Please design the box for one lithium pack, 31×32×64 mm, upright on a robot's hip bar. The pack may touch only foam (8 mm pads beside it and 5 below, squeezed by about a quarter) and needs 12 mm above it for its leads.

Origin: the bar's middle line and top face; front is -y. Two 3.9 mm tapping screws go down through the bar at y = ±9, with heads 3.3 high. A 1 mm lid closes the top with 2.9 mm tapping screws.

The electronics box in front has its back wall at y = -25. A ledge on it, top at z = 47, reaches back to y = -18.3 and ends in a lip up to z = 52 that begins at y = -21.35. Your box must hold that lip: a push on the electronics pulls it forward with up to 200 N. A motor mount begins 34 mm to one side, and the ledge, 34 mm wide, has its middle 4.5 mm to the other; the same box serves left and right. Four a year.

Four boxes a year don't pay for a mould, and powder printing in PA12 builds the hook and the hanging screw posts without supports.

The room inside is 42.8 × 43.8 × 80 mm. That leaves 5.9 mm for squeezed foam on each side of the pack, 4 below and 12 above. Walls of 1.6 mm make the outside 46 × 47, well clear of the motor mount.

The floor is 6 mm thick, so the screw heads sink 3.5 and can't reach the pack; 2.5 mm stays under them. The lid's four posts stand in the corners and end level with the pack's top, beside it. A notch in the rear wall, 8 wide and 12 deep, lets the leads out.

A hook 42 mm wide on the front wall reaches forward over the neighbour's lip and drops 5 mm in front of it, with 0.3 mm of play. The forward pull then goes into this box.

The model, in build123d:

```python
"""Battery case."""

from functools import cache
from build123d import *

CLEAR = {2: 2.4, 3: 3.4, 4: 4.5}
HEAD_BORE = 8
SMALL_TAPPING, LARGE_TAPPING = 2.9, 3.9
PILOT = {SMALL_TAPPING: 2.3, LARGE_TAPPING: 3.1}
BAR_D = 50
BAR_H = 44
BAR_Z = 673
BAR_TOP = BAR_Z + BAR_H
SHELL, SHELL_R, LID_T, SCREW_POST_D, PLAY = 1.6, 2, 1, 7, 0.3  # printed cases
PILOT_DEPTH = 10
DRIVER_Z = 690
HOOK_Z = 74
HOOK_LIP = 5
HOOK_T = 6
BATTERY_W = 46
BATTERY_H = 87
BATTERY_D, BATTERY_FLOOR, BATTERY_SCREW_GAP, BATTERY_SEAT, HOOK_GAP = 47, 6, 18, 2.5, 7
PACK = (31, 32, 64)
FOAM_T = 4
HIGH = (Align.CENTER, Align.CENTER, Align.MAX)


def corners(width, length):
    return [(i * width / 2, j * length / 2) for i in (-1, 1) for j in (-1, 1)]


def bore(d, depth):
    Cylinder(d / 2, depth, align=HIGH, mode=Mode.SUBTRACT)


BATTERY_HOLES = [(0, i * BATTERY_SCREW_GAP / 2) for i in (-1, 1)]


def screw_posts(height):
    """Posts that end on the current places, with a pilot hole for a tapping screw."""
    Cylinder(SCREW_POST_D / 2, height, align=HIGH)
    bore(PILOT[SMALL_TAPPING], min(PILOT_DEPTH, height + SHELL))


def hook(wall, z, way, width):
    """A ledge on a wall at y = wall, with a lip. Way 1 reaches back with the lip up, way -1 forward with the lip down."""
    reach, neck = HOOK_GAP - PLAY, (HOOK_GAP + PLAY) / 2
    with BuildSketch(Plane.YZ) as section:
        Polygon(*[(wall + way * u, z + way * v) for u, v in ((0, -HOOK_T), (reach, -HOOK_T), (reach, HOOK_LIP), (neck, HOOK_LIP), (neck, 0), (0, 0))], align=None)
    extrude(section.sketch, amount=width / 2, both=True)


BATTERY_FRONT = HOOK_GAP - BAR_D / 2
BATTERY_Y, BATTERY_ROOM = BATTERY_FRONT + BATTERY_D / 2, (BATTERY_W - 2 * SHELL, BATTERY_D - 2 * SHELL, BATTERY_H - LID_T - BATTERY_FLOOR)
BATTERY_LID_HOLES = corners(*[size - SCREW_POST_D - 0.4 for size in (BATTERY_W, BATTERY_D)])
LEAD_ROOM = BATTERY_ROOM[2] - FOAM_T - PACK[2]
LEAD_NOTCH = 8


@cache
def make_battery_case():
    """Origin on the bar's middle line. The lid's posts stand in the corners, and end above the pack."""
    height = BATTERY_H - LID_T
    with BuildPart() as case:
        with BuildSketch(), Locations((0, BATTERY_Y)):
            RectangleRounded(BATTERY_W, BATTERY_D, SHELL_R)
        extrude(amount=height)
        with Locations((0, BATTERY_Y, height)):
            Box(*BATTERY_ROOM, align=HIGH, mode=Mode.SUBTRACT)
            with Locations(*BATTERY_LID_HOLES):
                screw_posts(LEAD_ROOM)
            with Locations((0, BATTERY_D / 2)):
                Box(LEAD_NOTCH, 2 * SHELL, LEAD_ROOM, align=HIGH, mode=Mode.SUBTRACT)
        hook(BATTERY_FRONT, DRIVER_Z + HOOK_Z + HOOK_LIP + PLAY - BAR_TOP, -1, BATTERY_W - 2 * SHELL_R)
        with Locations((0, 0, BATTERY_FLOOR)), Locations(*BATTERY_HOLES):
            bore(CLEAR[4], BATTERY_FLOOR)
            bore(HEAD_BORE + 0.5, BATTERY_FLOOR - BATTERY_SEAT)
    return case.part


result = make_battery_case()
```
